A flap valve's shaft runs across the floor of a vacuum lock. It needs support beside each of its three arms; design that support. One design serves all three places, so 60 are needed a year.

The shaft is 30 mm in diameter and turns in dry bushes, 34 mm outside and 20 mm long. Its axis lies 34 mm above the stainless floor and 22 mm from the upright sealing face. Each arm is 24 mm wide and needs 0.5 mm of side clearance.

The flap swings through 90° about the same axis, and its nearest corner sweeps a radius of 20.8 mm over the top of the support. As the valve shuts, 300 N m acts on the flap 49 mm above the shaft and pushes the shaft away from the sealing face. Once it is shut, the seal presses on the flap with 3.5 kN and 1 bar from the chamber's side with 3.6 kN, both at that height and in that direction. Count on the three supports alone. The bores must line up with a fourth bearing in the wall. No grease, no trapped air.

300 N m / 0.049 m is 6.1 kN as the valve shuts. Seal and air together are 3.5 + 3.6 = 7.1 kN, which is more: 2.4 kN for each block, level and 34 mm above the floor.

The flap's corner decides the outline. A crown of 20 mm radius passes under the 20.8 mm sweep and leaves 3 mm of metal round the 34 mm bore. At most half the load pulls through that crown: 1.2 kN over 3 × 20 mm is 20 MPa. Below the axis the block runs straight down, 40 mm wide. At the floor 80 N m on a 40 × 20 mm section gives 15 MPa. It also stays 2 mm clear of the sealing face.

The block is milled from 304, so it welds to the floor with no change of metal. Stitch welds leave gaps for air to escape. Welding moves the bore, so it is reamed afterwards, in line with the bearing in the wall. A bore milled to its finished 34 mm would leave the reamer nothing to cut, so it is milled to 33 mm, as the program draws it: that leaves 0.5 mm all round to ream true. The 20 mm thickness matches the bush.

The part in OpenSCAD (millimetres):

```openscad
// Flap bearing block, as milled. The origin lies on the shaft's axis, midway
// through the thickness; y points up, and the floor is at y = -34.

$fn = 96;

FLAP_AXIS = [-22, 34];
FLAP_HUB_D = 40;
FLAP_BUSH = [34, 20];
REAMING = 1;  // left on the bore's diameter, and reamed out after welding

r = FLAP_HUB_D / 2;

linear_extrude(height = FLAP_BUSH[1], center = true)
    difference() {
        union() {
            translate([-r, -FLAP_AXIS[1]])
                square([FLAP_HUB_D, FLAP_AXIS[1]]);
            circle(d = FLAP_HUB_D);
        }
        circle(d = FLAP_BUSH[0] - REAMING);
    }
```
